A parking crane stands on its two rails by its own weight. Four hooks on the chassis must hold it down if a wheel ever lifts. Dimensions are from the rail's centre line and from the floor.
- Chassis beam: its inner face is 100 mm from the centre line and its underside 190 mm up. It has two M12 threads, 70 mm apart along the rail, 255 mm up.
- Rail: the head is 68 mm wide, and its underside slopes from 121 mm up at the edge to 112 mm at the web. The web is 13 mm thick.
- Rail clips below reach 56 mm up.
- Upward load: 10 kN on each hook. In normal running nothing may touch.
- The hook must come off so that the crane can be lifted from its track.
- 80 a year.

The shape asked for is an L: one leg up the beam, one under the rail head. Rolled angle of 100 x 200 x 15 mm already has it, so the hook is a 160 mm length sawn from S355 angle, with two 13.5 mm holes for the M12 bolts. The bolts are 30 mm long, which leaves 15 mm for the beam's threads.

The short leg ends 15 mm from the rail's centre line. It reaches 19 mm under the head and stays 8.5 mm off the web. Its top lies 95 + 15 = 110 mm up, nearly 5 mm under the head at its tip, so it runs free.

If the crane lifts, the tip takes the load 92.5 mm from the middle of the upright leg. The head's underside slopes 9 mm in 27.5 mm, so without friction it also pushes the tip away from the web with 10,000 x 9 / 27.5 = 3,270 N, 145 mm below the bolts. The weakest section runs through the two bolt holes: (10,000 x 92.5 + 3,270 x 145) / (133 x 15² / 6) = 281 MPa, 21% under the yield of 355 MPa. I accept this for a load that comes only if a wheel lifts.

A 140 mm length of 12 mm angle would be too weak: (10,000 x 94 + 3,270 x 145) / (113 x 12² / 6) = 521 MPa, 47% over the yield, and it would bend open.

It is painted separately, since it is bolted on after the crane stands on its rails.

The part in FreeCAD (millimetres):

```python
"""Rail hook.

X points toward the rail, from the upright leg's free face, 115 mm from the rail's centre line.
Y points up, from the hook's underside, 95 mm above the floor. Z runs along the rail, from the hook's middle.
"""

import FreeCAD as App
import Part
from FreeCAD import Vector

X = Vector(1, 0, 0)
SIDES = (-1, 1)
CLEAR = {3: 3.2, 5: 5.5, 6: 6.6, 8: 9, 10: 11, 12: 13.5, 14: 16, 16: 17.5, 20: 22, 24: 25}  # ISO 273
HOOK = (100, 200, 15)
HOOK_LENGTH = 160
HOOK_Z = 95
HOOK_BOLT_Z = 255
HOOK_BOLT_Y = 35

w, h, wall = HOOK
outline = [(0, 0), (w, 0), (w, wall), (wall, wall), (wall, h), (0, h), (0, 0)]
profile = Part.makePolygon([Vector(x, y, -HOOK_LENGTH / 2) for x, y in outline])
piece = Part.Face(profile).extrude(Vector(0, 0, HOOK_LENGTH))

holes = [Part.makeCylinder(CLEAR[12] / 2, wall, Vector(0, HOOK_BOLT_Z - HOOK_Z, s * HOOK_BOLT_Y), X)
         for s in SIDES]

result = piece.cut(holes)
Part.show(result)
```
